- The foot of a toy quadcopter's leg. It stops the craft from sliding on smooth floors and softens landings.
- Datum: the ground under the leg's axis, z up, mm.
- The leg ends in a flat face 5.4 across at z = 1.7. A 2.5 mm hole runs through its 1.2 mm floor into a hollow 3.8 across, which is open for more than 5 mm above.
- Load: 13 N when the craft lands on this foot alone.
- Pushed in from below by hand on the assembly line, without tools or glue. It must stay in when a child drags the craft over a carpet, and be replaceable.
- 400,000 a year.

Grip and softness both call for rubber, and rubber also lets the pad hold itself. It is one round shape, pressed in a mould from which its head strips.

The sole is 1.7 mm thick and as wide as the leg, 5.4 mm. Its lower edge is bevelled, so a carpet slides past and doesn't peel it. The flat that remains is 4.2 mm across, or 13.9 mm², and 13 N on it is 0.9 MPa.

Above the sole a 2.5 mm stem fills the hole for the full 1.2 mm of the leg's floor. Behind it the head steps out by 0.45 mm a side to 3.4 mm, which still fits the 3.8 mm hollow. The head narrows to 1.6 mm at its tip, so a thumb can start it in the hole and push it through. Its square shoulder then resists the way back.

CAD program (OpenSCAD, mm):

```openscad
// Landing pad.

$fn = 96;

COVER_WALL = 0.8;
FOOT_D = 5.4;
PAD_H = 1.7;
PAD_STEM_D = 2.5;
PAD_BARB = 0.45;

neck = PAD_STEM_D / 2;
behind = PAD_H + 1.5 * COVER_WALL;

rotate_extrude()
    polygon([
        [0, 0],
        [FOOT_D / 2 - 0.6, 0],
        [FOOT_D / 2, 0.7],
        [FOOT_D / 2, PAD_H],
        [neck, PAD_H],
        [neck, behind],
        [neck + PAD_BARB, behind],
        [neck + PAD_BARB, behind + 0.4],
        [0.8, behind + 1.6],
        [0, behind + 1.6]
    ]);
```
